Cable looms in a laboratory robot pass through four metal walls. We need one part that keeps the wires off the edges of those holes.

- Every hole is 10.2 mm in diameter and drilled square through the wall.
- The walls are 8, 10, 10 and 12 mm thick. A 1.5 mm cover sheet stands 3 mm behind the 8 mm and 12 mm walls. The loom passes it through a slot at least 13 mm high and travels along that slot with the wall, so the wires must be kept off the slot's edges too. Beyond the sheet, the next metal is 6.5 mm from the 8 mm wall. In front of the 8 mm wall 8 mm are free, and each 10 mm wall has over 20 mm free on one side.
- The largest loom has 27 single leads, 12 of them 1.2 mm thick and 15 of them 1 mm. Plugs are fitted after threading.
- Looms are tied down at their chains, so the part sees rubbing and vibration but no pull.
- Room temperature, indoors.

We use 1,200 a year. The same part must serve all four holes.

The loom sets the bore. Its leads add up to 12 x 1.2² + 15 x 1² = 32 mm² as squares of their diameters. At 70% packing that makes a bundle 6.8 mm across.

A plain tube does the job: 10 mm outside, 0.75 mm wall, 8.5 mm bore. The bundle slides through with 1.7 mm to spare, and the 0.2 mm left in the hole takes adhesive. A snap-in grommet would need a different groove for each wall thickness.

The 12 mm wall sets the length. In the 8 mm wall a 14 mm sleeve would do: it can sit flush in front and reach 6 mm behind, through the slot and inside the 6.5 mm available.

In the 12 mm wall 14 mm is too short. Placed to reach 6 mm behind, such a sleeve leaves the front 4 mm of the hole and its edge bare. Moved 5 mm forward, it stands 1 mm proud on each side but ends 2 mm short of the sheet, where the wires can rub on the slot. So the sleeve is 19 mm long: 6 mm behind the wall, 12 mm in it and 1 mm in front. In the 8 mm wall it then stands out 5 mm in front, inside the 8 mm available, and the 10 mm walls have room for it.

PVC insulates, is softer than the metal edge, and comes as tube that only needs sawing. No mould is justified for a plain ring.

The model, in FreeCAD:

```python
"""Loom sleeve. Keeps a loom off the edges of its slot or hole."""

import FreeCAD as App
import Part
from FreeCAD import Vector

LOOM_SLEEVE_D = 10
LOOM_SLEEVE_WALL = 0.75
LOOM_SLEEVE_L = 19  # 6 behind the thickest wall, 12 in it, 1 in front

bore_d = LOOM_SLEEVE_D - 2 * LOOM_SLEEVE_WALL
outer = LOOM_SLEEVE_D
length = LOOM_SLEEVE_L

result = Part.makeCylinder(outer / 2, length).cut(Part.makeCylinder(bore_d / 2, length))
Part.show(result)
```
